Where a robot's lines turn down into a hollow joint, a clamp must hold them above the moving parts, and this piece carries that clamp. Measured from the joint's axis, two posts with M3 threads end at x 38, y ±32 mm; the clamp is centred at x 26 mm, has a foot of 8 x 28 mm and two M3 screws at y ±10.5 mm. A belt loop 48 mm wide runs between the posts, 4.6 mm below their ends; its pulley, 45 mm across and centred on the joint, comes up to 3.5 mm below them, and a lid lies 15 mm above; clamp and screw heads take 10.5 mm. That is the elbow; at the shoulder there is no belt, but a drive 70 mm across, centred on the joint, comes up to 4 mm below the posts' ends. The joint's mouth, 21 mm across, stays open. Forces are only those of twisting cables, indoors. Each robot has two, so 600 a year.

Height settles the thickness: 15 mm under the lid less 10.5 mm for clamp and heads leaves 4.5 mm. A 3.04 mm sheet of 5052 fits, and gives the clamp's M3 screws six turns of thread without nuts.

The piece is flat, laser-cut, then rounded along one edge and tapped. A 10 mm wide arm spans the two posts, which stand outside the belt. From it a tongue 32 mm wide reaches toward the joint and carries the clamp.

The tongue ends 17 mm from the axis, 6.5 mm outside the joint's mouth, so the lines can bend down freely. But they lie on the sheet and twist across the tongue's end, where a square edge, as the laser leaves it, would chafe them. So the tongue's upper edge has a radius of 1 mm, at its end and on along both sides. That leaves 1 mm of flat sheet beyond each end of the clamp's foot. The rounded side must face up, under the clamp. Since the clamp's threads go right through, its screws may show underneath; the 4.6 mm above the belt and the 4 mm above the shoulder's drive allow for 1.5 mm of that. The sheet is left uncoated.

The part in build123d (millimetres):

```python
"""Cable bridge. Stands on two posts beside a joint's bore; shoulder and elbow have the same."""

from build123d import *

UP = (0, 0, 1)
UNDER = (Align.CENTER, Align.CENTER, Align.MAX)
PITCH = {2.5: 0.45, 3: 0.5, 4: 0.7, 5: 0.8, 6: 1}  # ISO 261, coarse
CORE = {2.5: 2.05, 3: 2.5, 4: 3.3, 5: 4.2, 6: 5}
CLEAR = {2.5: 2.9, 3: 3.4, 4: 4.5, 5: 5.5, 6: 6.6}  # ISO 273, medium


def spots(points, way):
    """Places on a face that looks toward way."""
    return [Location(Plane(origin=point, z_dir=way)) for point in points]


def both(*values):
    return [side * value for value in values for side in (1, -1)]


CLAMP_PITCH = 21
CROSS_T, CROSS_EDGE, CROSS_CLAMP_X, CROSS_POST_X, CROSS_POST_Y, CROSS_W, CROSS_ARM = 3.04, 17, 26, 38, 32, 32, 10
CROSS_ROUND = 1  # the lines twist across the tongue's end
CLAMP_BOLTS = spots([(0, y, 0) for y in both(CLAMP_PITCH / 2)], UP)
CROSS_POSTS = spots([(CROSS_POST_X, y, 0) for y in both(CROSS_POST_Y)], UP)


def moved(frame, places, out=0):
    """The places in another frame, and out along their own axes."""
    return [frame * place * Pos(0, 0, out) for place in places]


def lifted(places, out):
    return moved(Location(), places, out)


def drilled(places, d, depth):
    with Locations(*places):
        Cylinder(d / 2, depth, align=UNDER, mode=Mode.SUBTRACT)


def tapped(places, size, depth, blind=True):
    drilled(places, size, depth)
    if blind:
        drilled(places, CORE[size], depth + 2 * PITCH[size])


def patch(xs, ys, r=0, mode=Mode.ADD):
    """A rectangle between two x and two y, with corners of radius r."""
    with Locations((sum(xs) / 2, sum(ys) / 2)):
        w, h = abs(xs[1] - xs[0]), abs(ys[1] - ys[0])
        RectangleRounded(w, h, r, mode=mode) if r else Rectangle(w, h, mode=mode)


with BuildPart() as bridge:
    with BuildSketch():
        patch((CROSS_EDGE, CROSS_POST_X + CROSS_ARM / 2), both(CROSS_W / 2), 3)
        with Locations((CROSS_POST_X, 0)):
            SlotCenterToCenter(2 * CROSS_POST_Y, CROSS_ARM, rotation=90)
    extrude(amount=CROSS_T)
    fillet(bridge.edges().group_by(Axis.Z)[-1].sort_by(Axis.X)[0], CROSS_ROUND)  # runs on along the tongue's sides
    drilled(lifted(CROSS_POSTS, CROSS_T), CLEAR[3], CROSS_T)
    tapped(moved(Pos(CROSS_CLAMP_X, 0, CROSS_T), CLAMP_BOLTS), 3, CROSS_T, blind=False)

result = bridge.part
```
